- Job: holds the low guide roller that keeps a rail-hung trolley upright against a spinning frame.
- Datum: centre of a vertical steel pad on the trolley, 40 mm wide and 20 mm high, with two M5 threads 13 mm either side of centre.
- Roller: 42 mm across, on a vertical sleeve 80 mm long that an M8 bolt clamps between its ends. The axis stands 28 mm in front of the pad. The sleeve runs from 23 mm below the datum to 57 mm above.
- The axis must be adjustable by at least 2.5 mm in and out.
- Load: 250 N from a flat guide face taller than the roller, pushing it straight toward the pad.
- Close to the floor, in lint. 200 a year.

The clamped sleeve needs a support at each end, so I fold one strip into a U. Its two flanges stand 80 mm apart inside and the M8 bolt draws them onto the sleeve. One laser blank and two bends replace three welded plates.

The pad holds only the lower part of the back, which makes the upper end the weak one. Half the load, 125 N, acts about 48 mm above the pad's edge. On a back 40 mm wide and 3 mm thick, with a section modulus of 60 mm³, that is about 100 MPa, safe in S235.

Slots 8.4 mm wide let the axis move 3 mm each way. At the inner end the roller still clears the back by 28 − 3 − 3 − 21 = 1 mm. Both flanges end 45 mm from the pad's face. At 47 mm they would lie 2 mm behind the roller's front at the middle setting, and only 2 mm of inward travel would be usable: 0.5 mm short. At 45 mm, with the axis set 2.5 mm inward, the roller still stands 28 + 21 − 2.5 − 45 = 1.5 mm proud of them. Zinc plating protects the piece near the floor.

CAD program (CadQuery, mm):

```python
"""Guide bracket. y is up, and z runs from the pad's face toward the roller; the datum, the pad's centre, is at (0, 90, 0)."""

import cadquery as cq

BOTH = (-1, 1)  # signs for the left and right screws

CLEAR = {3: 3.4, 4: 4.5, 5: 5.5, 6: 6.6, 8: 9, 10: 11}
TUBE = 20
BOTTOM_Z = 110
PLATE_T = 3
GUIDE_SET = 3
GUIDE_Y = -185
GUIDE_Z = 67
GUIDE_H = 80
GUIDE_W = 40
GUIDE_SCREW_X = 13
GUIDE_BACK, GUIDE_STUB_Z = GUIDE_Y + 25 + PLATE_T, BOTTOM_Z - TUBE

low, high, reach = GUIDE_Z + PLATE_T, GUIDE_Z + GUIDE_H - PLATE_T, GUIDE_BACK - GUIDE_Y - 2 * PLATE_T
middle = (low + high) / 2
bend = 2 * PLATE_T  # outer radius of the bends
depth = bend + reach + 17  # short enough that the roller stands proud at its inmost setting

inside = (
    cq.Workplane("XY", origin=(0, middle, PLATE_T))
    .box(GUIDE_W, high - low + 2 * PLATE_T, depth - PLATE_T, centered=(True, True, False))
    .edges("|X and <Z")
    .fillet(bend - PLATE_T)
)
slots = (
    cq.Workplane("XZ", origin=(0, middle, bend + reach))
    .slot2D(2 * GUIDE_SET + 8.4, 8.4, 90)
    .extrude(high - low, both=True)
)

bracket = (
    cq.Workplane("XY", origin=(0, middle, 0))
    .box(GUIDE_W, high - low + 2 * bend, depth, centered=(True, True, False))
    .edges("|X and <Z")
    .fillet(bend)
    .cut(inside)
    .edges("|Y and >Z")
    .fillet(19)
    .cut(slots)
    .copyWorkplane(cq.Workplane("XY", origin=(0, 0, PLATE_T)))
    .pushPoints([(s * GUIDE_SCREW_X, GUIDE_STUB_Z) for s in BOTH])
    .hole(CLEAR[5])
)

result = bracket
```
